- Carries one fixed contact of a normally open signal circuit, and takes its wire outside.
- Datum: centre of the base slot at the base's inner face; z outwards, x along the slot.
- Base slot: 2.7 x 0.71 mm. It opens at z 3.7 into a compound well 3.8 x 2 mm, ending at z 5.5.
- Contact: silver rivet, 0.9 mm shank that fills a 1 mm hole once set, 0.61 mm grip, centred at y +4.4, z -4. Its head seats at x +0.775 and faces -x.
- The moving contact presses it towards +x with 0.8 N.
- Wire: up to 0.5 mm², hand-soldered beyond a chassis sheet whose outer face is at z 6.3.
- Current 2 A; shock 75 g.
- One per contactor, 20,000 a year.

A single strip of brass C260 can be terminal, support and conductor, so the tag is cut and bent in a progressive die, then silvered for soldering.

The 0.61 mm stem is 2.6 mm wide and rises to z 12. Its 1 x 2.5 mm eye is centred at z 9, clear of the chassis. Ears make it 4 mm wide under the base and stop it being pulled through. Barbs staked out at z 3.7 hold it the other way and are buried in compound.

Inside, a 1.8 mm neck runs down to contact height. There a 2.4 mm flag turns sideways to the rivet, giving a short arm. Taken as a 4.4 mm cantilever, it deflects 0.8 x 4.4³/(3 x 110,000 x 0.045) = 0.005 mm, and the neck's twist adds about as much, so contact pressure hardly changes the gap.

The model, in FreeCAD:

```python
"""Front make tag."""

import math

import FreeCAD as App
import Part
from FreeCAD import Vector

CAN_H = 43.3
RIM_GAP = 0.2
SPIGOT_H = 1.5
FLANGE_H = 2
DECK_H = 2
TAG_WELL_H = 1.8
BASE_Z = CAN_H + RIM_GAP - SPIGOT_H
FACE_H = SPIGOT_H + FLANGE_H
TAG_WELL_Z = FACE_H + DECK_H - TAG_WELL_H
POLE_X = -9
POLE_PITCH = 11.5
MAIN_T = 1.21
KEY_OUT = 0.7
KEY_H = 1.3
BARB_OUT, BARB_H = 0.35, 0.7  # staked out of a lug's edges once it is home
AUX_X, AUX_PITCH, AUX_T, AUX_W, AUX_TOP, AUX_TOP_R = -17.5, 6.6, 0.61, 2.6, 12, 1.2
SMALL_EYE, LARGE_EYE = (1, 2.5, 9), (1.6, 3, 10)  # width, length, height
POLES = [POLE_X + i * POLE_PITCH for i in range(3)]
AUX_Y = [(i - 1.5) * AUX_PITCH for i in range(4)]
CONTACT_SPRING = (0.5, 3.4, 3, 4.25, 4)  # 2.8 N on each closed contact
AUX_SPRING = (0.25, 2.1, 4, 3.8, 2.6)  # 0.8 N on each closed contact
CONTACT_Z = 38
GAP = 1.5
TIP_H = 0.6
BRIDGE_T = 1.52
CONTACT_DROP = BASE_Z - CONTACT_Z
BRIDGE_BACK = MAIN_T / 2 + 2 * TIP_H + GAP + BRIDGE_T  # from a lug's middle to the back of its bridge
WINDOWS = [x - BRIDGE_BACK - CONTACT_SPRING[4] for x in POLES]  # the rear wall of each in the carrier
AUX_GAP, AUX_ROW_Y, AUX_WALL = 1.4, 5.5, 1.1
AUX_TIP_H = 0.4
AUX_SHANK_D = 1
FLAG_W, FLAG_R, AUX_BEND_R, NECK_W = 2.4, 0.5, 0.6, 1.8
MAKE_X = WINDOWS[0] - AUX_WALL  # the face of each bridge
BREAK_X = MAKE_X - 2 * AUX_T - AUX_SPRING[4]
MAKE_FLAG = (MAKE_X + 2 * AUX_TIP_H + AUX_GAP + AUX_T / 2 - AUX_X, AUX_Y[3] - AUX_ROW_Y, CONTACT_DROP - FLAG_W / 2, FLAG_W)
BREAK_FLAG = (BREAK_X - 2 * AUX_TIP_H - AUX_T / 2 - AUX_X, AUX_ROW_Y - AUX_Y[2], 0, KEY_H)
TAGS = [(SMALL_EYE, 1, MAKE_FLAG), (LARGE_EYE, -1, BREAK_FLAG), (SMALL_EYE, 1, BREAK_FLAG), (LARGE_EYE, -1, MAKE_FLAG)]


def flag_line(x, reach, side):
    return [Vector(-AUX_W / 2, 0, 0), Vector(x, 0, 0), Vector(x, side * reach, 0)]


def bent(line, t, r):
    """Section of sheet t thick along its middle line, with a square bend of inside radius r."""
    start, corner, end = line
    u = (corner - start).normalize()
    v = (end - corner).normalize()
    centre = corner + (v - u) * (r + t / 2)
    diagonal = (u - v) * math.sqrt(0.5)
    outer = [centre - v * (r + t), centre + diagonal * (r + t), centre + u * (r + t)]
    inner = [centre + u * r, centre + diagonal * r, centre - v * r]
    start_out, start_in = start - v * (t / 2), start + v * (t / 2)
    end_out, end_in = end + u * (t / 2), end - u * (t / 2)
    edges = [
        Part.LineSegment(start_out, outer[0]),
        Part.Arc(*outer),
        Part.LineSegment(outer[2], end_out),
        Part.LineSegment(end_out, end_in),
        Part.LineSegment(end_in, inner[0]),
        Part.Arc(*inner),
        Part.LineSegment(inner[2], start_in),
        Part.LineSegment(start_in, start_out),
    ]
    return Part.Face(Part.Wire([e.toShape() for e in edges]))


def staked(blank, t, w, z):
    """A barb is split from each edge of a terminal and laid on the base at height z."""

    def wedges(out, foot):
        shapes = []
        for side in (1, -1):
            points = [
                Vector(side * w / 2, -t / 2, foot),
                Vector(side * (w / 2 + out), -t / 2, foot),
                Vector(side * w / 2, -t / 2, foot + BARB_H),
            ]
            face = Part.Face(Part.makePolygon(points + points[:1]))
            shapes.append(face.extrude(Vector(0, t, 0)))
        return shapes

    terminal = blank.multiFuse(wedges(BARB_OUT, z)).removeSplitter()
    for notch in wedges(-BARB_OUT, z + BARB_H):
        terminal = terminal.cut(notch)
    return terminal.removeSplitter()


def eye_slot(eye_w, eye_l, eye_z):
    r = eye_w / 2
    low, high = eye_z - eye_l / 2 + r, eye_z + eye_l / 2 - r
    y = -AUX_T
    a, b = Vector(r, y, low), Vector(r, y, high)
    c, d = Vector(-r, y, high), Vector(-r, y, low)
    edges = [
        Part.LineSegment(a, b),
        Part.Arc(b, Vector(0, y, high + r), c),
        Part.LineSegment(c, d),
        Part.Arc(d, Vector(0, y, low - r), a),
    ]
    return Part.Face(Part.Wire([e.toShape() for e in edges])).extrude(Vector(0, 2 * AUX_T, 0))


def tag_blank(eye, side, flag):
    """An auxiliary solder tag; inside, a flag is bent to one side and carries a fixed contact."""
    x, reach, drop, bend_h = flag

    stem = Part.makeBox(AUX_W, AUX_T, AUX_TOP, Vector(-AUX_W / 2, -AUX_T / 2, 0))
    top = [e for e in stem.Edges if e.CenterOfMass.z > AUX_TOP - 0.01 and e.BoundBox.YLength > AUX_T / 2]
    stem = stem.makeFillet(AUX_TOP_R, top)
    stem = stem.cut(eye_slot(*eye))

    key_x = -AUX_W / 2 - KEY_OUT
    key = Part.makeBox(AUX_W + 2 * KEY_OUT, AUX_T, KEY_H, Vector(key_x, -AUX_T / 2, -KEY_H))
    neck = Part.makeBox(NECK_W, AUX_T, drop + bend_h, Vector(key_x, -AUX_T / 2, -drop - bend_h))

    arm = bent(flag_line(x, reach, side), AUX_T, AUX_BEND_R)
    arm = arm.translated(Vector(0, 0, -drop - bend_h)).extrude(Vector(0, 0, bend_h))

    flag_h = CONTACT_DROP + FLAG_W / 2 - drop
    pad = Part.makeBox(AUX_T, FLAG_W, flag_h, Vector(x - AUX_T / 2, side * reach - FLAG_W / 2, -drop - flag_h))
    pad = pad.makeFillet(FLAG_R, [e for e in pad.Edges if e.BoundBox.XLength > AUX_T / 2])

    tag = stem.multiFuse([key, neck, arm, pad]).removeSplitter()
    hole = Part.makeCylinder(AUX_SHANK_D / 2, 2 * AUX_T, Vector(x - AUX_T, side * reach, -CONTACT_DROP), Vector(1, 0, 0))
    return tag.cut(hole)


number = 0

result = staked(tag_blank(*TAGS[number]), AUX_T, AUX_W, TAG_WELL_Z)
Part.show(result)
```
